Design the forward, removable part of a splashproof electronics box on a mast. Ten a year.

Datum: the joint with the box's fixed part, measured forward. The fixed rim is 90 x 66 mm with 5 mm corners, 2.5 mm wide, with a 10 mm column in each corner; 2.9 mm tapping screws go into the columns on a 78 x 54 mm pattern. A 1.5 mm rubber gasket of the same outline is squeezed to 1.25 mm.

A circuit board, 52 x 44 mm, and its screw heads reach 25 mm past the joint. A radio of 60 x 40 x 45 mm must fit ahead of it, the 45 mm lying fore and aft.

A roof 0.5 mm above and a shelf directly below enclose the lid. The roof ends 99 mm ahead and the shelf 93 mm, with an opening 94 mm wide. It can only be reached, and only leave, from the front. Sun, spray and rain.

Board and radio need 70 mm of depth. I make the lid 87 mm long, which leaves 84.5 mm inside its 2.5 mm end wall and keeps it within the roof.

The section repeats the fixed rim, 90 x 66 mm with corner columns, so the gasket is backed all the way round. The screws must be worked from the front. Rather than use screws as long as the lid, I sink a 6.4 mm well down each column to 6 mm from the joint. A 16 mm screw then grips close to the gasket and bites 8.7 mm into the box.

These deep wells inside thin walls suit sintered PA12, which needs no supports, and ten a year would not pay for a mould. A bead 0.8 mm proud runs along each side at the joint; at 91.6 mm the lid still passes the 94 mm opening.

The part in CadQuery (millimetres):

```python
"""Receiver lid. The long part, its front face at z = 0. Its screws are reached from the bow, and it slides off that way."""

import cadquery as cq

CLEAR = {2: 2.4, 2.2: 2.5, 2.9: 3.4, 3: 3.4, 4: 4.5, 4.2: 4.5, 5: 5.5, 10: 10.2}
BOX = (90, 66, 28)
BOX_WALL = 2.5
BOX_R = 5
LID_L = 87
LID_BEAD = (0.8, 3)
LID_HOLES = (78, 54)
LID_FLOOR = 6


def tub(depth):
    """The box's floor and wall, with a column in each corner."""
    columns = (
        cq.Workplane("XY")
        .rarray(*LID_HOLES, 2, 2)
        .rect(10, 10)
        .extrude(depth)
        .edges("|Z")
        .fillet(4)
    )
    room = (
        cq.Workplane("XY")
        .workplane(offset=BOX_WALL)
        .rect(BOX[0] - 2 * BOX_WALL, BOX[1] - 2 * BOX_WALL)
        .extrude(depth - BOX_WALL)
        .cut(columns)
    )
    return (
        cq.Workplane("XY")
        .rect(*BOX[:2])
        .extrude(depth)
        .edges("|Z")
        .fillet(BOX_R)
        .cut(room)
    )


bead_x = BOX[0] / 2 + (LID_BEAD[0] - 1) / 2
beads = (
    cq.Workplane("XY")
    .workplane(offset=LID_L - LID_BEAD[1])
    .pushPoints([(bead_x, 0), (-bead_x, 0)])
    .rect(LID_BEAD[0] + 1, BOX[1] - 2 * BOX_R)
    .extrude(LID_BEAD[1])
)

result = (
    tub(LID_L)
    .union(beads)
    .faces("<Z")
    .workplane(origin=(0, 0, 0))
    .rarray(*LID_HOLES, 2, 2)
    .cboreHole(CLEAR[2.9], 6.4, LID_L - LID_FLOOR)
)
```
